A removable lever outside a cabinet drives a switch inside it. The hub passes the torque through a sheet-steel flange on the wall. Distances are from the inner face of the flange's floor.

- Flange: floor 1.5 mm thick with a 30.4 mm hole, in a dish 56 mm across inside. The hub turns in the hole and must not pull out; gaps must meet IP3X.
- Inside: a steel sleeve ends 3 mm short of the floor. Its bore takes a 34 mm profile of four lobes, one 1.5 mm lower. A 5 mm pin, 10 mm inside the floor, is tight in the sleeve and crosses it at right angles to the low lobe. It may hold the hub axially but must not carry torque.
- Outside: the lever's bore has eight tooth spaces, 16.3 mm at the root and 22.3 mm over the tips, 12.5 mm deep, two of them joined: the one in line with the sleeve's low lobe and the next one clockwise, seen from outside. An M8 screw holds the lever from outside.
- Load: 250 N at 180 mm, 45 Nm.
- 20,000 a year.

Lobes, bearing and spline follow one another on one axis, each a different shape. Die-cast zinc forms them all in one shot; only the cross hole and the M8 thread are cut afterwards.

The die parts at the face of a 48 mm disc, which sits behind the flange and is too large for its hole. A 30 mm neck turns in the 30.4 mm hole, so the gap is never more than 0.4 mm. The neck is 1.9 mm long for the 1.5 mm sheet. The lever therefore clamps against the neck and leaves the flange free.

The lobed spigot is 15 mm long and hollow, with a wall of 3.5 mm thinning to about 2.8 mm, to avoid a thick casting. Its cross hole is 6 mm for the 5 mm pin, so the lobes take the torque and can rock in the sleeve.

The spline has eight teeth, two joined as a master, so the lever fits one way. Its root is the weakest place: a tube 16 mm outside and 8 mm inside carries 45 Nm at about 60 MPa in shear.

CAD program (FreeCAD, mm):

```python
"""Drive hub. Lobes for the sleeve, a disc behind the flange, a neck in it and a spline for the lever; the disc's face is z = 0, 0.2 mm inside the inner face of the flange's floor, and the lever is toward +z. Names that end in _X are places along the axis from the middle of the switch."""

import FreeCAD as App
import Part
from FreeCAD import Vector
from math import cos, hypot, radians, sin, sqrt, tan

ROUND_DRAFT = 1
GATE_FLAT = 0.3  # where a gate is trimmed off a round rim
PLAY = 0.2  # the usual clearance of a moulded or punched fit
LOBE_TOP, LOBE_W, LOBE_FLANK = 17, 12, 15
LOBE_R, VALLEY_R = 3, 5.2  # the sleeve's strip is bent over these
KEY_DROP = 1.5  # one lobe is lower, so that the handle goes on one way only
SHEET = 1.5
CROSS_PIN_X = 150
HUB_PIN_HOLE = 6  # the pin is tight in the sleeve only, so that the lobes carry the torque and can rock
FLANGE_X = 150
DISH_DEPTH = 10
HUB_DISC_D, HUB_DISC_T, HUB_SPIGOT_L, HUB_WALL, NECK_D = 48, 2.5, 15, 3.5, 30
NECK_L = SHEET + 2 * PLAY
HUB_X = FLANGE_X + DISH_DEPTH - PLAY
SPLINE_TEETH, SPLINE_ROOT, SPLINE_D, SPLINE_W, SPLINE_L = 8, 16, 22, 3.4, 12
SCREW_D = 8


def polar(r, angle):
    return r * cos(radians(angle)), r * sin(radians(angle))


def rounded(corners):
    """A closed wire from corners (point, radius)."""
    arcs = []
    for i, (p, r) in enumerate(corners):
        before = (corners[i - 1][0] - p).normalize()
        after = (corners[(i + 1) % len(corners)][0] - p).normalize()
        half = before.getAngle(after) / 2
        setback = r / tan(half)
        middle = p + (before + after).normalize() * (r / sin(half) - r)
        arcs.append((p + before * setback, middle, p + after * setback))
    edges = []
    for i, arc in enumerate(arcs):
        edges.append(Part.LineSegment(arcs[i - 1][2], arc[0]).toShape())
        edges.append(Part.Arc(*arc).toShape())
    return Part.Wire(edges)


def all_round(corners, count):
    """An outline from one tooth's corners (point, radius), repeated round the origin."""
    turns = [App.Rotation(Vector(0, 0, 1), k * 360 / count) for k in range(count)]
    return [(turn.multVec(p), r) for turn in turns for p, r in corners]


def clover(z, grow, lobe_r):
    """The four-lobed profile that couples the hub to the sleeve."""
    corner = Vector(LOBE_TOP + grow, LOBE_W / 2 + grow * tan(radians(45 - LOBE_FLANK / 2)), z)
    flank = corner.dot(Vector(*polar(1, 90 - LOBE_FLANK), 0))
    valley = Vector(*polar(flank / cos(radians(45 - LOBE_FLANK)), 45), z)
    lobes = all_round([(Vector(corner.x, -corner.y, z), lobe_r), (corner, lobe_r), (valley, VALLEY_R - grow)], 4)
    key_y = corner.y + KEY_DROP * tan(radians(LOBE_FLANK))
    key = [(Vector(corner.x - KEY_DROP, s * key_y, z), lobe_r) for s in (-1, 1)]
    return rounded(key + lobes[2:])


def spline(length):
    """The straight-sided, drafted teeth between hub and lever. Two are joined as a master tooth, so the lever fits one way only."""
    sections = []
    for z in (0, length):
        root, tip, side = (size / 2 - z * tan(radians(ROUND_DRAFT)) for size in (SPLINE_ROOT, SPLINE_D, SPLINE_W))
        tooth = [(Vector(x, y, z), 0.8) for x, y in ((root, -side), (tip, -side), (tip, side), (root, side))]
        sections.append(rounded(all_round(tooth, SPLINE_TEETH)[1:-1]))
    return Part.makeLoft(sections, True, True)


def gated_disc(d, z, inset):
    r = d / 2 - inset
    y = r - GATE_FLAT
    x = sqrt(r**2 - y**2)
    rim = Part.Arc(Vector(x, y, z), Vector(0, -r, z), Vector(-x, y, z))
    flat = Part.LineSegment(Vector(-x, y, z), Vector(x, y, z))
    return Part.Wire([rim.toShape(), flat.toShape()])


def edges_at(shape, z, r):
    """The edges at height z, within r of the axis."""
    return [e for e in shape.Edges if all(abs(v.Z - z) < 1e-4 and hypot(v.X, v.Y) < r for v in e.Vertexes)]


drilled = True

spigot_end = -HUB_DISC_T - HUB_SPIGOT_L

disc = Part.makeLoft([
    gated_disc(HUB_DISC_D, 0, 0),
    gated_disc(HUB_DISC_D, -HUB_DISC_T, HUB_DISC_T * tan(radians(2))),
], True, True)
draft = HUB_SPIGOT_L * tan(radians(0.8))
spigot = Part.makeLoft([
    clover(-HUB_DISC_T, 0, LOBE_R),
    clover(spigot_end, -draft, LOBE_R - draft),
], True, True)
neck = Part.makeCylinder(NECK_D / 2, NECK_L)
teeth = spline(SPLINE_L).translated(Vector(0, 0, NECK_L))
hub = disc.fuse(spigot).fuse(neck).fuse(teeth)
hub = hub.makeFillet(0.4, edges_at(hub, NECK_L, NECK_D / 2 - 1))

draft = HUB_SPIGOT_L * tan(radians(2))
pocket = Part.makeLoft([
    clover(-HUB_DISC_T, -HUB_WALL, 1),
    clover(spigot_end, -HUB_WALL + draft, 1 + draft),
], True, True)
hub = hub.cut(pocket)
hub = hub.makeFillet(0.4, edges_at(hub, -HUB_DISC_T, HUB_DISC_D / 2 - 2))

bore_l = SPLINE_L + NECK_L + HUB_DISC_T
bore_r = SCREW_D / 2 - 1
hub = hub.cut(Part.makeCone(bore_r - bore_l * tan(radians(1.5)), bore_r, bore_l, Vector(0, 0, -HUB_DISC_T)))
if drilled:
    hub = hub.cut(Part.makeCylinder(SCREW_D / 2, bore_l + 2, Vector(0, 0, -HUB_DISC_T - 1)))
    pin_start = Vector(0, -HUB_DISC_D / 2, CROSS_PIN_X - HUB_X)
    hub = hub.cut(Part.makeCylinder(HUB_PIN_HOLE / 2, HUB_DISC_D, pin_start, Vector(0, 1, 0)))

result = hub
Part.show(result)
```
